- Carries the flux and the coils of a four-pole, three-phase motor whose rotor turns round the outside.
- Datum: the axis, and z 0 at the core's lower end.
- Inside: a fixed tube, 38.03 across and knurled from z 0 to 52, slimmer above; a shoulder 41 across at z 0 stops the core.
- Outside: rotor iron with a 76.7 bore, z 0 to 65. The radial air gap should be 0.3 to 0.4.
- Coils of 0.355 mm enamelled wire go in from the outside, with paper insulation round them.
- The press fit takes a reaction of 4 Nm at starting.
- Supply 50 or 60 Hz; varnished after winding; damp air.
- 20,000 a year.

Alternating flux calls for thin sheet, so the core is a stack of stamped, interlocked 0.5 mm laminations in M400-50A, 65 long like the rotor iron. Bore and outside are ground true to each other, to 38 and 76. That gives a 0.35 gap and a light press on the tube, where 4 Nm is only 4/0.019 = 210 N at the bore.

Four poles and three phases with two slots each make 24 slots. The teeth are parallel, 3.5 wide, so the flux density stays even along them. Six teeth feed a pole, so the yoke needs 6 × 3.5 × 2/π / 2 = 6.7 mm; it has 6.8 behind the round slot bottoms.

The slot mouths are 2.2 wide, which lets the wire in a few strands at a time. The tooth tips on either side keep the insulation in.

The part in CadQuery (millimetres):

```python
"""Stator core."""

import math
import cadquery as cq

STACK = 65
STATOR_D = 76
STATOR_BORE = 38
STATOR_SLOTS, TOOTH_W, SLOT_ROOT_R, SLOT_TOP_R, SLOT_MOUTH = 24, 3.5, 27.7, 36.4, 2.2


def tapered_slot(count, tooth, foot, top):
    """Corners of a slot between parallel teeth: up one wall, across its top and down the other."""
    half_pitch = math.pi / count
    return [(x, side * (x * math.sin(half_pitch) - tooth / 2) / math.cos(half_pitch)) for x, side in ((foot, -1), (top, -1), (top, 1), (foot, 1))]


HALF_PITCH = math.pi / STATOR_SLOTS
SLOT_ROOT = SLOT_ROOT_R * math.sin(HALF_PITCH) - TOOTH_W / 2  # radius of the slot's round bottom


def slot_corners(inset, foot, top):
    return tapered_slot(STATOR_SLOTS, TOOTH_W + 2 * inset, foot, top)


def slot_shape(inset, top):
    """A stator slot between parallel teeth, less `inset`, out to the radius `top`."""
    r = SLOT_ROOT - inset
    corners = slot_corners(inset, SLOT_ROOT_R - r * math.sin(HALF_PITCH), top)
    return (
        cq.Workplane("XY")
        .polyline(corners)
        .threePointArc((SLOT_ROOT_R - r, 0), corners[0])
        .close()
    )


stock = 0

mouth = cq.Workplane("XY").center(STATOR_D / 2, 0).rect(6, SLOT_MOUTH).extrude(STACK)
slot = slot_shape(0, SLOT_TOP_R).extrude(STACK).union(mouth).val()
slots = (
    cq.Workplane("XY")
    .polarArray(0, 0, 360, STATOR_SLOTS)
    .eachpoint(lambda loc: slot.moved(loc))
)

core = (
    cq.Workplane("XY")
    .circle(STATOR_D / 2 + stock)
    .circle(STATOR_BORE / 2 - stock)
    .extrude(STACK)
    .cut(slots)
)

result = core
```
